Customers attach their load to an electric cylinder by this piece, which closes the front of its hollow rod.

Datum: the shoulder against which the customer's part is tightened.
- In front: thread M10 x 1.25, 22 mm long.
- The rod's front face lies 9 mm behind the datum. The rod is 19.92 mm outside, with an M16 x 1.5 thread 22 mm deep. This piece is screwed into it with thread locker.
- At assembly, a bush of 20 mm bore is slid over this piece and onto the rod.
- It must be possible to hold the piece with a common spanner while a nut is tightened on it.
- Loads: 2,100 N push and pull, and 250 N sideways at the tip.
- It stays outside the seal, in splashes. Make 400 a year.

Two threads on one axis with a collar between them is lathe work: turned from both ends in free-cutting steel, then zinc plated because it stays out in the splashes.

The collar fills the 9 mm between rod face and shoulder. It is 19 mm in diameter, smaller than the rod, so the bush passes over it. Two flats 15 mm apart run along its whole length for the spanner. They cut 0.5 mm inside the rod's 16 mm thread, so at each flat the collar leaves a slit at the rod's face. The thread locker must therefore go all round the plug, to keep splashes out of the hollow rod.

The M10 thread has a run-out groove at the shoulder, 8.25 mm in diameter, and that is where it would break. With 250 N at the tip, 22 mm away, bending is 5,500/55 = 100 MPa, and 2,100 N of thrust adds 39 MPa. The M16 plug is 20 mm long, with its own groove behind the collar, so that it seats squarely on the rod's face.

The model, in CadQuery:

```python
"""Rod end."""

import math
import cadquery as cq

STUD_D, STUD_PITCH, STUD_LEN = 10, 1.25, 22  # ISO 15552 rod thread
COLLAR_D, COLLAR_LEN, COLLAR_FLATS = 19, 9, 15
PLUG_D, PLUG_PITCH, PLUG_LEN = 16, 1.5, 20  # rod end in the rod
RELIEF_W = 2
PLUG_RELIEF = 3.15


def half_section(outside):
    """The closed profile to revolve about z between an outline and the axis."""
    corners = [(0, outside[0][1]), *((d / 2, z) for d, z in outside), (0, outside[-1][1])]
    return cq.Workplane("XZ").polyline(corners).close()


def stud_outline(d, pitch, face, length, relief=RELIEF_W):
    """A male thread from its shoulder to its tip, with run-out groove and chamfer; length has a sign."""
    way, root = math.copysign(1, length), d - 1.4 * pitch
    groove = [(root, 0), (root, relief), (d, relief)]
    return [(dia, face + way * z) for dia, z in (*groove, (d, abs(length) - 0.7 * pitch), (root, abs(length)))]


COLLAR = [(COLLAR_D - 2, 0), (COLLAR_D, 1), (COLLAR_D, COLLAR_LEN)]

stud = stud_outline(STUD_D, STUD_PITCH, 0, -STUD_LEN)[::-1]
plug = stud_outline(PLUG_D, PLUG_PITCH, COLLAR_LEN, PLUG_LEN, PLUG_RELIEF)
end = half_section(stud + COLLAR + plug).revolve(360, (0, 0), (0, 1))

flats = (
    cq.Workplane("XY")
    .pushPoints([(COLLAR_FLATS, 0), (-COLLAR_FLATS, 0)])
    .box(COLLAR_FLATS, COLLAR_D, COLLAR_LEN, centered=(True, True, False))
)

result = end.cut(flats)
```
